- A shelf that carries a tug's wiring over both drive wheels and through the duct between its side bays.
- Datum: the tug's centre line, at the front face of its back wall. Distances forward are from that face; left and right are as seen looking aft.
- Duct: 27 mm deep, between the bays.
- Bays: 203 to 397 mm from the centre line, closed by bulkheads 180 mm forward.
- Chains and gearboxes need everything beyond 286 mm from the centre line and less than 147 mm forward, but for a 20 mm radius in the corner.
- Cable fence: 2 mm sheet, welded on top along that edge, its corner rolled to 20 mm inside.
- Motor sockets: M4 screws 252 mm to each side, 56 and 94 mm forward.
- Fuse holder: M4 screws 219 mm left, 77 and 137 mm forward.
- A 15 mm plug must drop through the duct 100 mm right of centre.
- Pull on a plug by hand; damp air. 20 a year.

The wiring has to cross from one bay to the other, so I make the shelf in one piece: a 27 mm strip through the duct that widens into each bay. It is 794 mm across and 180 mm deep, and stops where the chains begin. The inner corners there have a 20 mm radius, so that a cable fence with a rolled corner can follow the edge.

The plate is laser-cut S235, 4 mm thick. That gives the six M4 threads a full diameter of engagement, so sockets and fuse screw down from above with no nuts to reach underneath.

A 20 mm hole in the duct takes a snap bushing with a 17 mm bore, which passes the 15 mm plug and guards its cable. The shelf is welded to the walls round it and painted.

CAD program (CadQuery, mm):

```python
"""Loom floor. The origin lies on the centre line, 15 mm forward of the back wall's front face, at the underside; seen looking aft, x points right, y away and z up."""

import cadquery as cq

SIDES = (-1, 1)
WALL = 3
TAPPED_T = 4
INNER_X, OUTER_X = 200, 400
CROSS_Y = -15
BACK_Y = 15
BULKHEAD_Y = -165
DUCT_Y = CROSS_Y + WALL
FENCE_X = 286
FENCE_Y = -132
FENCE_R = 20
FLOOR_HOLE = 20
FLOOR_WAY = (100, (DUCT_Y + BACK_Y) / 2)
FUSE_AT, FUSE_HOLES, MOTOR_PLUG_X, MOTOR_PLUG_HOLES = (-219, -92), 60, 252, 38  # on the loom's floor
DRIVE_Y = -90
WORM_OFFSET = 30
MOTOR_Y = DRIVE_Y + WORM_OFFSET
TRAY_SCREWS = [(x, y + s * pitch / 2) for (x, y), pitch in ((FUSE_AT, FUSE_HOLES), *[((k * MOTOR_PLUG_X, MOTOR_Y), MOTOR_PLUG_HOLES) for k in SIDES])
               for s in SIDES]

inner, outer = INNER_X + WALL, OUTER_X - WALL
half = [(inner, DUCT_Y), (inner, BULKHEAD_Y), (outer, BULKHEAD_Y), (outer, FENCE_Y), (FENCE_X, FENCE_Y), (FENCE_X, BACK_Y)]
floor = (
    cq.Workplane("XY")
    .polyline([*half, *[(-x, y) for x, y in half[::-1]]])
    .close()
    .extrude(TAPPED_T)
    .edges("|Z")
    .edges(cq.selectors.BoxSelector((-FENCE_X - 1, FENCE_Y - 1, 0), (FENCE_X + 1, FENCE_Y + 1, TAPPED_T)))
    .fillet(FENCE_R)
    .faces(">Z")
    .workplane(origin=(0, 0, TAPPED_T))
    .pushPoints(TRAY_SCREWS)
    .hole(4)
    .faces(">Z")
    .workplane(origin=(0, 0, TAPPED_T))
    .pushPoints([FLOOR_WAY])
    .hole(FLOOR_HOLE)
)

result = floor
```
